This drawer catches flash cards in front of a toy and stores them inside it. Datum D: under the chest, on the slide plane, which falls 3 degrees forward. Distances run along the slide.

- Rails lie 0.15 mm below the plane, with inner edges 29 mm from the middle. Side walls are at 34.2 mm.
- Ledges 25.15 mm above the plane, reaching in to 32 mm, begin 15 mm ahead of D.
- Ridges on the side walls: crest at 33.4 mm, 20.6 mm behind D, up to 5 mm high, to stop it when open; crest at 33.6 mm, 97.3 mm behind D, from 15 mm up, to keep it shut.
- Travel is 78 mm, back to stops on the side walls 102 mm behind D, 19.8 to 21 mm above the plane. A firm pull takes it right out.
- It stores 54 cards of 57 x 87 x 0.4 mm; they arrive over its rear wall.
- A child may lift its front with 70 N when open.
- 30,000 a year.

Fifty-four cards make 21.6 mm, and the slide leaves 25.3 mm of height. A 25 mm tray with a 1.5 mm floor set low leaves 21.7 mm at the pile's rear end. The floor falls 1 degree more than the slide, which helps cards run forward. Inside it is about 63 x 91 mm at the floor.

It is one injection moulding in ABS with 1.6 mm walls, so the catch has to be part of it. Two tails, 1.8 mm thick and 25 mm high, reach 24 mm behind D. Their 0.8 mm nibs overlap the ridges by about 0.5 mm, which strains the tails 0.4%. The nib's front flank is steep, 50 degrees, to resist pulling out; the rear one is 30 degrees.

The tails also hold the open tray level. Lifting its curved pull, 13.5 mm deep, with 70 N loads them with 70 x 90.5 / 39 = 162 N, about 9 MPa in bending at their roots.

The model, in build123d:

```python
"""Tray. The skirt stands on z = 0, and x = 0 lies under the chest when the tray is out."""

import math
from build123d import *

THIN_WALL = 1.6
DRAFT = 1
RIB_DRAFT = 0.5
EDGE_R = 0.8
ROOT_R = 0.45
TRAY_FRONT, TRAY_BACK, TRAY_SIDE, TRAY_H, TRAY_DRAFT = -92, 3.7, 33.7, 25, 1.5
TRAY_FLOOR, FLOOR_T, FLOOR_SLOPE = 2.5, 1.5, 1  # the floor lies low enough for a pack of 54
PULL_OUT, PULL_T = 13.5, 2.4
TAIL_END, TAIL_SIDE, TAIL_T = 24, 33.3, 1.8
NIB_X, NIB_FLAT, NIB_PROUD, NIB_FRONT, NIB_BACK = 21.5, 1, 0.8, 50, 30  # front and back are the angles of its flanks


def slope(angle):
    return math.tan(math.radians(angle))


PILE_X = (TRAY_FRONT + TRAY_BACK) / 2
ON_FLOOR = Location((PILE_X, 0, TRAY_FLOOR), (0, -FLOOR_SLOPE, 0))


def drafted(outline, root, tip, angle=DRAFT):
    """The outline, true at the height root, drawn to the height tip with draft."""
    prisms = []
    for face in outline.faces():
        with BuildPart() as prism:
            extrude(face.moved(Pos(Z=root)), abs(tip - root), dir=(0, 0, tip - root))
            draft(prism.faces().filter_by(Plane.XY, reverse=True), Plane((0, 0, root), z_dir=(0, 0, tip - root)), angle)
        prisms.append(prism.solid())
    return Part(prisms)


def oblong(x0, x1, y0, y1, place=Location()):
    with BuildSketch() as sketch:
        with Locations(place * Pos(x0, y0)):
            Rectangle(x1 - x0, y1 - y0, align=Align.MIN)
    return sketch.sketch


def plan(inset):
    with BuildSketch() as sketch:
        add(oblong(TRAY_FRONT + inset, TRAY_BACK - inset, -TRAY_SIDE + inset, TRAY_SIDE - inset))
        fillet(sketch.vertices(), 1.5 if inset else 1.2)
    return sketch.sketch

def pocket(outline, root, floor, angle):
    with BuildPart() as room:
        add(drafted(outline, root, TRAY_H - root, angle))
        split(bisect_by=Plane(ON_FLOOR).offset(floor), keep=Keep.TOP if root else Keep.BOTTOM)
    return room.part

skirt = TRAY_H * slope(TRAY_DRAFT) + 1.4
with BuildSketch() as pull:
    with BuildLine():
        edge = ThreePointArc((TRAY_FRONT + 0.6, TRAY_SIDE - 0.8), (TRAY_FRONT - PULL_OUT, 0), (TRAY_FRONT + 0.6, -TRAY_SIDE + 0.8))
        Line(edge @ 0, edge @ 1)
    make_face()
with BuildPart() as lip:
    add(drafted(pull.sketch, TRAY_H, TRAY_H - PULL_T, TRAY_DRAFT))
    fillet(lip.edges().filter_by(GeomType.CIRCLE), EDGE_R)
flanks = [(NIB_FLAT / 2 + (NIB_PROUD + 0.3) / slope(angle)) for angle in (NIB_FRONT, NIB_BACK)]
with BuildSketch() as tails:
    with Locations((NIB_X, TAIL_SIDE)):
        Polygon((-flanks[0], -0.3), (flanks[1], -0.3), (NIB_FLAT / 2, NIB_PROUD), (-NIB_FLAT / 2, NIB_PROUD), align=None)
    add(oblong(TRAY_BACK - 1.5, TAIL_END, TAIL_SIDE - TAIL_T, TAIL_SIDE))
    mirror(about=Plane.XZ)
with BuildPart() as tray:
    add([drafted(plan(0), TRAY_H, 0, TRAY_DRAFT), lip.part])
    # Two tails run on the rails; their nibs spring past the ridges on the side walls
    add(drafted(tails.sketch, TRAY_H, 0, RIB_DRAFT))
    add([pocket(plan(THIN_WALL), TRAY_H, 0, TRAY_DRAFT), pocket(plan(skirt), 0, -FLOOR_T, DRAFT)], mode=Mode.SUBTRACT)
    fillet(tray.faces().filter_by(Axis(ON_FLOOR)).sort_by(Axis.Z)[-1].edges(), ROOT_R)

result = tray.part
```
